An outdoor electronics box needs a seal between its milled body and its flat lid.

- The body's rim has a groove 3 mm wide and 1.2 mm deep. Its centre line is a rectangle of 81.4 × 111.3 mm with corners of 8.5 mm radius.
- The lid is drawn down by four M3 screws near the corners until metal meets metal.
- It must keep out strong water jets (IP66) from −20 to +60 °C.
- The lid is opened for service, and the seal should come off whole.
- 300 a year.

Because the lid closes metal to metal, the groove alone sets the squeeze. A section 1.5 mm thick in a 1.2 mm groove is pressed by 0.3 mm, a fifth of its height.

Rubber hardly changes volume, so it needs somewhere to go. At 2 mm wide the section has 3.0 mm² in a groove of 3.6 mm², which leaves room to spread without holding the lid off the rim.

Silicone stays soft at −20 °C, and M3 screws at the corners cannot press hard on a long side between them. I cut the gasket from sheet as one closed ring with the groove's own corners. It has no joint to leak and lies in place without stretching.

The part in FreeCAD (millimetres):

```python
"""Lid gasket."""

import FreeCAD as App
import Part
from FreeCAD import Vector

CORD_W = 2
CORD_T = 1.5
BASE_W = 87.4
BASE_FRONT = -100.7
BASE_REAR = 21.6
BOX_WALL = 6
BOX_FRONT_WALL = 11
ROOM_R = 5.5
ROOM_X, ROOM_FRONT, ROOM_REAR = BASE_W / 2 - BOX_WALL, BASE_FRONT + BOX_FRONT_WALL, BASE_REAR - BOX_WALL


def frame(u0, u1, v0, v1, r, grow, height):
    """A rectangle with round corners, grown on all sides."""
    box = Part.makeBox(u1 - u0 + 2 * grow, v1 - v0 + 2 * grow, height, Vector(u0 - grow, v0 - grow, 0))
    corners = [e for e in box.Edges if abs(e.tangentAt(e.FirstParameter).z) > 0.9]
    return box.makeFillet(r + grow, corners)


LID_GROOVE = (-ROOM_X - BOX_WALL / 2, ROOM_X + BOX_WALL / 2, ROOM_FRONT - BOX_WALL / 2, ROOM_REAR + BOX_WALL / 2, ROOM_R + BOX_WALL / 2)

groove = LID_GROOVE
width = CORD_W
thickness = CORD_T

gasket = frame(*groove, width / 2, thickness).cut(frame(*groove, -width / 2, thickness))

result = gasket
Part.show(result)
```
